- Outer half of a two-piece strap that holds the rear of a hand-worn shell to the wrist.
- Datum: the shell's bar on the little finger's side, about 4 × 4 mm, behind a slot 3 mm wide and 14.5 mm long.
- The inner half is 12 mm wide and 1.5 mm thick with hooks outward. It comes round from the thumb's side and ends 20 mm across from the bar and 48 mm below it.
- The wrist's underside is two rounds: about 21 mm in radius on the thumb's side, centred 36 mm across from the bar and 26 mm below it, and about 18 mm on the little finger's side, centred 20 mm across and 29 mm below.
- Load: about 18 N on the whole strap if one finger pulls down with 10 N.
- Opened and closed daily, near bare skin.
- Yearly need: 10.

The inner tape already shows its hooks outward, so this one is loop tape with its soft side inward: the two grip wherever they meet, and no hooks reach the skin. It is hot-cut from 12 mm tape, 1.5 mm thick, to match its partner and pass the slot.

One end goes round the bar and is sewn back over 10 mm. From there the tape runs under the wrist and on over the inner half, about 124 mm in all. The two overlap by roughly 33 mm. With 9 N in each side of the loop, that is 9/(33 × 12) = 0.02 N/mm² of shear, so there is grip to spare when a larger wrist shortens the overlap.

The free end is cut square.

The model, in FreeCAD:

```python
"""Wrist strap lap, drawn as worn: x toward the little finger's side, y toward the back of the hand, z across the tape from its middle.
The middle of the shell's bar, the brief's datum, is at (29, -2.8)."""

import math
import FreeCAD as App
import Part
from FreeCAD import Vector

WRIST_BAND = (12, 1.5)
SEAM_GAP, TAIL_ANGLE = 0.05, 45
EYE_R = 2.6
WRIST_BARS, WRIST_ROUNDS = [(-23, -2.8), (29, -2.8)], [(-7, -29, 22), (9, -32, 19)]
WRIST_TAIL, WRIST_LAP_END = 10, (-23, -48)


def step(point, length, angle):
    return point[0] + length * math.cos(math.radians(angle)), point[1] + length * math.sin(math.radians(angle))


def tangent(a, b):
    """Heading and length of the straight from one round (x, y, radius) to the next; a negative radius is passed clockwise."""
    dx, dy, dr = (q - p for p, q in zip(a, b))
    length = math.sqrt(dx * dx + dy * dy - dr * dr)
    return math.degrees(math.atan2(dy, dx) - math.atan2(dr, length)), length


def band_path(rounds, thick, tails, lap=None):
    """A strap's middle line about its rounds: start, heading, and runs of (straight, radius, angle). An end with a tail goes round its bar and is sewn back.
    With a lap, (degrees, length), the last end is free: it follows the last round back, and hooks on the tape there."""
    straights = [tangent(a, b) for a, b in zip(rounds, rounds[1:])]
    runs = [(length, r[2], (after - heading) % 360) for (heading, length), (after, _), r in zip(straights, straights[1:], rounds[1:])]
    runs.append((straights[-1][1], 0, 0))
    heading = straights[0][0]
    start = step(rounds[0], rounds[0][2], heading - 90)
    sin, cos = math.sin(math.radians(TAIL_ANGLE)), math.cos(math.radians(TAIL_ANGLE))
    slant = lambda r: (2 * r * cos - thick - SEAM_GAP) / sin
    eye = lambda r: 2 * r * sin + slant(r) * cos
    if tails[0]:
        r, hand = abs(rounds[0][2]), math.copysign(1, rounds[0][2])
        runs = [(tails[0], r, -hand * TAIL_ANGLE), (slant(r), r, hand * (180 + TAIL_ANGLE)), *runs]
        start, heading = step(step(start, tails[0] + eye(r), heading), hand * (thick + SEAM_GAP), heading + 90), heading + 180
    if tails[1] or lap:
        r, hand, last = abs(rounds[-1][2]), math.copysign(1, rounds[-1][2]), runs[-1][0]
        end = [(last - eye(r), rounds[-2][2] + thick + SEAM_GAP, -(lap[0] or runs[-2][2])), (lap[1], 0, 0)] if lap else [(tails[1], 0, 0)]
        runs[-1:] = [(last, r, hand * (180 + TAIL_ANGLE)), (slant(r), r, -hand * TAIL_ANGLE), *end]
    return start, heading, runs


def grown(rounds, by):
    return [(x, y, r + by) for x, y, r in rounds]


WRIST_EYE = EYE_R + WRIST_BAND[1] / 2
LAP_PATH = band_path([(*WRIST_LAP_END, 0), *grown(WRIST_ROUNDS, WRIST_BAND[1]), (*WRIST_BARS[1], WRIST_EYE)], WRIST_BAND[1], (0, WRIST_TAIL))

(start, heading, runs), (width, thick) = LAP_PATH, WRIST_BAND


def vec(point):
    return Vector(point[0], point[1], -width / 2)


def line(a, b):
    return Part.LineSegment(vec(a), vec(b)).toShape()


sides = []
ends = []
for side in (thick / 2, -thick / 2):
    edges = []
    at, way = step(start, side, heading + 90), heading
    ends.append(at)
    for length, radius, angle in runs:
        corner = step(at, length, way)
        edges.append(line(at, corner))
        at = corner
        if angle:
            left = math.copysign(1, angle)
            r = radius - left * side
            centre = step(at, r, way + left * 90)
            middle = step(centre, r, way + angle / 2 - left * 90)
            way += angle
            after = step(centre, r, way - left * 90)
            edges.append(Part.Arc(vec(at), vec(middle), vec(after)).toShape())
            at = after
    ends.append(at)
    sides.append(edges)

# up one side of the tape, across its end, and back down the other
outline = [*sides[0], line(ends[1], ends[3]), *reversed(sides[1]), line(ends[2], ends[0])]
strap = Part.Face(Part.Wire(outline)).extrude(Vector(0, 0, width))

result = strap
Part.show(result)
```
